This gear is the driven half of the first reduction in a truck's traction drive. A motor pinion of 17 teeth, module 1.5 and 20 degrees, turns it at 69 mm between centres; the ratio must be close to 4.4. Heights count from the spacer on which the gear stands. The pinion's teeth run from 0 to 19 mm, a sealing ring lies on the gear at 20.7, the housing's floor is at -3 and its lid at 21. The housing's wall is 61 mm from the gear's axis. The shaft has a 20.02 mm seat with a 6 x 6 x 16 key. Torque is 25 N·m rated and 61 N·m at peak, in both directions, at up to 625 rpm, partly in oil. Yearly need: 300.

At 69 mm between centres and module 1.5, the two gears have 92 teeth together, so this one has 75, and the ratio is 4.41. Its tips reach 57.75 mm, which leaves 3.25 to the wall.

The peak torque puts 61 / 0.05625 = 1,080 N on the teeth. They are hobbed 18 mm wide, within the pinion's 19. The steel is 16MnCr5, case-hardened for the reversing load, and the bore is ground afterwards.

A hub 30 across rises to 20.7 mm and fills the height between spacer and sealing ring. The 20.00 bore is a press fit on the seat, with a 0.5 chamfer at the lower mouth, which goes on first. The keyway is broached right through. The teeth are cut 0.12 mm thin to give the mesh play.

CAD program (CadQuery, mm):

```python
"""Spur wheel."""

import math
import cadquery as cq

LEAD = 1  # lead-in chamfer of seats and pilots; small bores have half of it
SPUR_M, SPUR_TEETH, SPUR_Z, SPUR_W = 1.5, (17, 75), 247, 18
BACKLASH, KEY_PLAY = 0.12, 0.04
PAN_TOP = 268
PINION_BEARING = (20, 42, 15)
GREASE_RING = 0.3


def polar(radius, angle):
    return radius * math.cos(math.radians(angle)), radius * math.sin(math.radians(angle))


def keyway(bore, key, z0, z1):
    """DIN 6885 keyway in a hub, on +x."""
    reach = bore / 2 + KEYS[key][2]
    return (
        cq.Workplane("XY", origin=(0, 0, z0))
        .box(reach, key + KEY_PLAY, z1 - z0, centered=(False, True, False))
    )


KEYS = {4: (4, 14, 1.8, 2.5), 5: (5, 20, 2.3, 3), 6: (6, 16, 2.8, 3.5), 8: (7, 28, 3.3, 4)}  # width: height, length, in hub, in shaft


def half_tooth(module, teeth, radius, shift=0.0, backlash=BACKLASH):
    """Half the angle that an involute tooth of 20 degrees spans at a radius."""
    pitch, pressure = module * teeth / 2, math.radians(20)
    base = pitch * math.cos(pressure)
    roll = math.acos(base / max(radius, base))
    thick = module * (math.pi / 2 + 2 * shift * math.tan(pressure)) - backlash
    return thick / (2 * pitch) + math.tan(pressure) - pressure - math.tan(roll) + roll


def spur_teeth(module, teeth, z0, z1):
    """An involute wheel with a tooth on +x."""
    pitch = module * teeth / 2
    root, tip = pitch - 1.25 * module, pitch + module
    middle = (root + tip) / 2

    def point(r, side, k):
        return polar(r, 360 * k / teeth + side * math.degrees(half_tooth(module, teeth, r)))

    outline = cq.Workplane("XY", origin=(0, 0, z0)).moveTo(*point(root, -1, 0))
    for k in range(teeth):
        if k > 0:
            outline = outline.lineTo(*point(root, -1, k))
        outline = (
            outline.threePointArc(point(middle, -1, k), point(tip, -1, k))
            .lineTo(*point(tip, 1, k))
            .threePointArc(point(middle, 1, k), point(root, 1, k))
        )
    return outline.close().extrude(z1 - z0)


SPUR_HUB = (30, PAN_TOP - GREASE_RING - SPUR_Z)

result = (
    spur_teeth(SPUR_M, SPUR_TEETH[1], 0, SPUR_W)
    .union(cq.Workplane("XY").circle(SPUR_HUB[0] / 2).extrude(SPUR_HUB[1]))
    .cut(cq.Workplane("XY").circle(PINION_BEARING[0] / 2).extrude(SPUR_HUB[1]))
    .faces("<Z")
    .edges(cq.selectors.RadiusNthSelector(0))
    .chamfer(LEAD / 2)
    .cut(keyway(PINION_BEARING[0], 6, 0, SPUR_HUB[1]))
)
```
